This part carries a steered front wheel of a small car and turns about a vertical kingpin. The datum is where kingpin and wheel axis cross.

- **Kingpin:** flanged bushes above and below are screwed fast to this part and turn in two plates 24 mm apart. Each has a 0.5 mm flange, a 4.42 mm spigot, 1 mm long, and a 3 mm screw reaching 6.8 mm past the flange. Allow 0.3 mm of total float between flanges and plates.
- **Wheel:** two 5 × 10 × 4 mm bearings, with outermost faces 2 and 12.5 mm outboard. An 8 mm axle head lies inboard of them, to 1.2 mm past the kingpin.
- **Links:** 3 mm screws on a vertical line 27.5 mm behind and 8.5 mm inboard hold link balls with 6.8 mm flanges.
- **Obstacle:** a 4.7 mm hexagon post, 5.5 mm behind and 16 mm inboard, must stay clear up to 28° of inward lock.

A blocked wheel puts 150 N sideways on the upper ball, about 6.5 mm above the axle. One part should serve both sides; 4,000 a year.

One shape can serve left and right if it is symmetrical about the axle's plane and simply turned over. It is moulded in 30 % glass-filled nylon, with cored 2.5 mm holes in which the screws form their threads.

The pillar is 22.7 mm high, which with two 0.5 mm flanges leaves the 0.3 mm float. The 15 mm barrel has 10.1 mm bearing seats with six crush ribs reaching in to 9.84 mm, so the grip doesn't hang on a tight moulding tolerance. A 2.5 mm web separates the outer rings, and an open recess clears the axle head.

The arm is 6 mm thick at the balls and thickens to 9.5 mm in the barrel. Bending is highest about 9.5 mm ahead of the ball, where the section square to the slanting arm is 8.3 × 6.2 mm: 150 × 9.5 / 71 = 20 MPa. Twist and corners add to that, so the root has a 1 mm fillet and repeated stalls need a test. Pockets from both faces leave a 4 mm web and avoid a thick lump. The inner flank meets the post only at 30°.

CAD program (build123d, mm):

```python
"""Knuckle. Origin where the kingpin crosses the axle, y outboard; turned over, it serves the other side. The arm trails inward for the Ackermann angles and flares into the barrel."""

from math import radians, tan
from build123d import *

FRONT_TRACK = 163
KINGPIN_Y = 51
M3_CORE = 2.5
DRAFT = 1
EDGE = 0.3
FLOAT = 0.1
COUPLING_L = 18
BEARING_D = 10
BEARING_W = 4
BARREL_D, BARREL_IN, BARREL_R, PILLAR_D = 15, -2, 0.6, 8
BEARING_GAP, WEB_BORE, RECESS_D = 2.5, 8.8, 10.4
SEAT_PLAY, SEAT_PRESS, SEAT_RIBS, SEAT_RIB_R = 0.1, 0.16, 6, 0.4  # crush ribs grip each bearing
ARM_BACK, ARM_IN, ARM_T, ARM_W = 27.5, 8.5, 6, 7.5
ARM_PAD = 3.5
ARM_ROWS = [(-18, -10.2, -1, 6.2), (-12, -8.2, 3.5, 8), (-4, -1.2, 12, 9.5)]  # x, inner and outer flank, thickness; the inner flank meets the rear post at 30 degrees of lock
ARM_POCKET, ARM_POCKET_R, ARM_WEB, ARM_ROOT_R = [(-18, -6.4), (-13, -5.4), (-9, -1.7), (-9, 3.4)], 1, 4, 1
SPARE_PITCH, SPARE_D = 4.5, 2
POST_L = 24
BUSH_D = 4.5
BUSH_FLANGE_T = 0.5
KINGPIN_FLOAT = 0.3
BUSH_SPIGOT = 1
BARREL_OUT = FRONT_TRACK / 2 - COUPLING_L - KINGPIN_Y
INNER_BEARING = BARREL_OUT - 2 * BEARING_W - BEARING_GAP
KNUCKLE_HALF = POST_L / 2 - BUSH_FLANGE_T - KINGPIN_FLOAT / 2
LOW = (Align.CENTER, Align.CENTER, Align.MIN)


def drum(d, z0, z1, at=(0, 0), mode=Mode.ADD):
    """A cylinder along z, in the part that is being built."""
    with Locations((*at, (z0 + z1) / 2)):
        Cylinder(d / 2, abs(z1 - z0), mode=mode)


def lathe_section(*points):
    """A closed (radius, z) outline, to be revolved about z."""
    with BuildSketch(Plane.XZ) as section:
        Polygon(*points, align=None)
    return section.sketch


def knuckle_bore():
    """Recess for the axle's head, two ribbed bearing seats with lead-ins, and the web between them."""
    seat, web, slope = (BEARING_D - SEAT_PRESS) / 2, WEB_BORE / 2, tan(radians(DRAFT))
    inner, outer = INNER_BEARING + BEARING_W, BARREL_OUT - BEARING_W
    with BuildPart() as bore:
        with BuildSketch():
            Polygon((0, -PILLAR_D), (RECESS_D / 2 + slope * PILLAR_D, -PILLAR_D), (RECESS_D / 2, INNER_BEARING), (seat, INNER_BEARING + EDGE), (seat, inner),
                    (web + slope * BEARING_GAP, inner), (web, outer), (seat, outer), (seat, BARREL_OUT - EDGE), (seat + EDGE, BARREL_OUT), (0, BARREL_OUT), align=None)
        revolve(axis=Axis.Y)
        with BuildSketch(Plane.XZ.offset(-INNER_BEARING), Plane.XZ.offset(-outer)):
            Circle((BEARING_D + SEAT_PLAY) / 2)
            with PolarLocations(seat + SEAT_RIB_R, SEAT_RIBS):
                Circle(SEAT_RIB_R, mode=Mode.SUBTRACT)
        extrude(amount=-BEARING_W)
    return bore.part


outboard = Plane(origin=(0, 0, 0), x_dir=(1, 0, 0), z_dir=(0, 1, 0))
eye, spare = (-ARM_BACK, -ARM_IN), (SPARE_PITCH - ARM_BACK, -ARM_IN)
pad = [(x, -ARM_IN - ARM_W / 2, ARM_W / 2 - ARM_IN, ARM_T) for x in (-ARM_BACK, ARM_PAD - ARM_BACK)]
seat, floor = BUSH_D / 2, KNUCKLE_HALF - BUSH_SPIGOT - FLOAT
with BuildPart() as knuckle:
    with Locations(outboard.offset(BARREL_IN)):
        Cylinder(BARREL_D / 2, BARREL_OUT - BARREL_IN, align=LOW)
    fillet(knuckle.edges().group_by(Axis.Y)[-1], BARREL_R)
    for x, inner, outer, thickness in pad + ARM_ROWS:
        face, lean = thickness / 2, thickness / 2 * tan(radians(DRAFT))
        with BuildSketch(Plane.YZ.offset(x)):
            Polygon((inner, 0), (inner + lean, -face), (outer - lean, -face), (outer, 0), (outer - lean, face), (inner + lean, face), align=None)
    loft(ruled=True)
    fillet(knuckle.edges(Select.NEW).filter_by_position(Axis.Y, 0, BARREL_OUT), ARM_ROOT_R)
    with BuildSketch():
        Circle(PILLAR_D / 2)
    extrude(amount=KNUCKLE_HALF, both=True, taper=DRAFT)
    fillet(knuckle.edges().filter_by(GeomType.CIRCLE).filter_by_position(Axis.X, PILLAR_D / 2, BARREL_D).filter_by_position(Axis.Y, BARREL_IN - FLOAT, BARREL_IN + FLOAT), BARREL_R)
    with BuildSketch():
        with Locations(eye):
            Circle(ARM_W / 2)
    extrude(amount=ARM_T / 2, both=True, taper=DRAFT)
    for way in (-1, 1):
        with BuildSketch(Plane.XY.offset(way * ARM_WEB / 2)) as pocket:
            Polygon(*ARM_POCKET, align=None)
            fillet(pocket.vertices(), ARM_POCKET_R)
        extrude(amount=way * ARM_T, taper=-DRAFT, mode=Mode.SUBTRACT)
        revolve(lathe_section(*[(r, way * z) for r, z in ((0, floor), (seat, floor), (seat, KNUCKLE_HALF - EDGE), (seat + EDGE, KNUCKLE_HALF), (0, KNUCKLE_HALF))]), Axis.Z, mode=Mode.SUBTRACT)
    add(knuckle_bore(), mode=Mode.SUBTRACT)
    drum(M3_CORE, -KNUCKLE_HALF, KNUCKLE_HALF, mode=Mode.SUBTRACT)
    drum(M3_CORE, -ARM_T, ARM_T, eye, Mode.SUBTRACT)
    drum(SPARE_D, -ARM_T, ARM_T, spare, Mode.SUBTRACT)

result = knuckle.part
```
